There's a bare stretch of brake cable between a steel wall on one arm and the side of the other arm, and water gets into the cable guide there. Cover the guide's mouth.

A smooth spigot, 5 mm in diameter, stands 4 mm out of the wall; its last 1.3 mm is coned. The cover must push on and pull off by hand every time the wheel comes out. The 1.5 mm cable runs out along the same axis and has to slide freely. On a 24 mm rim at mid height the gap from wall to arm is about 57 mm with new pads and 36 mm with worn ones, and the cover mustn't hold the brake off. Expect sun, mud, salt and frost. We need 300,000 a year.

Sun and frost point to EPDM rubber, moulded over a core and stripped off it.

At the wall, a plain sleeve has a 4.7 mm bore over the first 4 mm. That grips the 5 mm spigot by 0.3 mm, enough to stay on and still pull off by hand. The sleeve then widens up to 16.6 mm from the wall, which gives the fingers something to hold.

The boot is 37.5 mm long, so with worn pads it has to give about 1.5 mm. Five shallow bellows ribs at 3 mm pitch, 9.6 mm over the crests and 6.4 mm at the roots, take that up with little force. The wall there is 1 mm, measured radially. The ribs also let the boot off its core: the bore is tightest at the roots, 4.4 mm, and must stretch there over 7.6 mm crests, about 73%, which EPDM stands.

A cone closes down to a beaded tip with a 1.8 mm hole, which leaves the cable 0.3 mm of play and keeps most of the water out.

CAD program (FreeCAD, mm):

```python
"""Boot."""

import FreeCAD as App
import Part
from FreeCAD import Vector

CABLE_D = 1.5
YOKE_T = 1.5
NOSE_D = 5
NOSE_FLANGE = (7.4, 2)
NOSE_BARREL = (5.4, 3)
NOSE_L = 10.5
NOSE_SEAT = NOSE_BARREL[1] + NOSE_FLANGE[1]
BOOT_L, SLEEVE_L, SLEEVE_D, RIB_D, RIB_ROOT_D, RIB_PITCH, RIBS = 37.5, 16.6, 7.3, 9.6, 6.4, 3, 5
BOOT_WALL, BOOT_GRIP, BEAD_D, BEAD_L, BOOT_NECK_D, BOOT_HOLE = 1, NOSE_D - 0.3, 4.4, 2, 3.6, CABLE_D + 0.3


def tangent_arc(start, tangent, end):
    """The arc from start to end that leaves start along the unit vector tangent."""
    chord = end - start
    along = chord.normalize() if False else Vector(chord).normalize()
    middle = start + (tangent + along) * (chord.Length / 2 / (1 + tangent.dot(along)))
    return Part.Arc(start, middle, end).toShape()


def rounded(corners):
    """The outline through corners (x, y) or (x, y, blend); a blend rounds that corner over its length.

    The first corner is sharp.
    """
    points = [Vector(c[0], 0, c[1]) for c in corners]
    edges, at = [], points[0]
    for k in range(1, len(corners)):
        p, blend = points[k], sum(corners[k][2:])
        if not blend:
            edges.append(Part.LineSegment(at, p).toShape())
            at = p
            continue
        before, after = [p + (q - p).normalize() * min(blend, 0.45 * (q - p).Length)
                         for q in (points[k - 1], points[(k + 1) % len(points)])]
        edges.append(Part.LineSegment(at, before).toShape())
        edges.append(tangent_arc(before, (p - points[k - 1]).normalize(), after))
        at = after
    edges.append(Part.LineSegment(at, points[0]).toShape())
    return Part.Face(Part.Wire(edges))


def spin_outline(corners):
    """Revolves corners (radius, length, blend) about the z axis."""
    return rounded(corners).revolve(Vector(0, 0, 0), Vector(0, 0, 1), 360)


def boot_outline(wall=0):
    """Sleeve, bellows and cone; with a wall, the core inside them."""
    crest, root, first = RIB_D / 2 - wall, RIB_ROOT_D / 2 - wall, SLEEVE_L + RIB_PITCH / 2
    folds = [p for k in range(RIBS) for p in ((root - 0.2, first + k * RIB_PITCH, 0.4), (crest + 0.3, first + (k + 0.5) * RIB_PITCH, 0.6))]
    if wall:
        return [(0, 0), (BOOT_GRIP / 2, 0), (BOOT_GRIP / 2, NOSE_L - NOSE_SEAT - YOKE_T), (crest - 0.1, SLEEVE_L - 0.6, 0.6), *folds,
                (BOOT_HOLE / 2, BOOT_L - BEAD_L - 0.6), (BOOT_HOLE / 2, BOOT_L), (0, BOOT_L)]
    return [(0, 0), (SLEEVE_D / 2, 0, 0.4), (crest, SLEEVE_L, 0.6), *folds, (BOOT_NECK_D / 2, BOOT_L - BEAD_L, 0.2),
            (BEAD_D / 2, BOOT_L - BEAD_L + 0.3, 0.4), (BEAD_D / 2, BOOT_L, 0.8), (0, BOOT_L)]


result = spin_outline(boot_outline()).cut(spin_outline(boot_outline(BOOT_WALL)))
Part.show(result)
```
